This straight member links a multirotor's body to a landing skid.

- Top: a clamped metal bore, 16.05 mm across and 26 mm deep.
- Bottom: a clamped metal bore, 16.05 mm across and 15.5 mm deep.
- The two bores are in line, and their floors are 402.4 mm apart.
- The skid's axis lies 14.5 mm beyond the lower floor. In a hard landing it takes 103 N along the member and 40 N across it.
- The foot may spring sideways by up to 100 mm, but the member must not break.
- Cost matters more than stiffness, and the weight is carried on every flight.
- Use is outdoors, in dry weather from -5 to 40 °C.

200 a year, with spares fitted on site.

Bending at the mouth of the upper bore decides this part. The skid's axis is 391 mm from there, so 40 N gives about 15.7 N m.

Both bores fix the outside at 16 mm, which leaves the material and the wall. Phenolic laminate tube is light and cheap, and I take its strength as 100 MPa. A 2 mm wall has a section modulus of 275 mm³ and starts at 57 MPa. As the foot springs out, the 103 N along the leg adds about 9 N m, which makes 90 MPa. A 1 mm wall would reach 94 MPa before that, and break.

The laminate is soft. At 7 GPa the foot springs about 90 mm across, within the 100 mm allowed, and this takes some of the shock out of a landing.

The tube is sawn square to 402.4 mm, so both ends rest on the floors of their bores. It has no holes, which would weaken it where it is clamped, and a spare is just another cut length.

CAD program (build123d, mm):

```python
"""Leg."""

import math
from build123d import *

LEG_WALL = 2
FOAM_D = 32
SKID_Z = FOAM_D / 2
LEG_D, LEG_SPLAY, LEG_TOP_Z = 16, 21.5, 402
LEG_SPAN = (LEG_TOP_Z - SKID_Z) / math.cos(math.radians(LEG_SPLAY))  # from the skid's axis to 2 mm below the upper bore's floor
SOCKET_FLOOR = 2
TEE_FLOOR = 14.5
LEG_L = LEG_SPAN - TEE_FLOOR + SOCKET_FLOOR
d = LEG_D
wall = LEG_WALL
length = LEG_L

with BuildPart() as tube:
    with BuildSketch():
        Circle(d / 2)
        Circle(d / 2 - wall, mode=Mode.SUBTRACT)
    extrude(amount=length)

result = tube.part
```
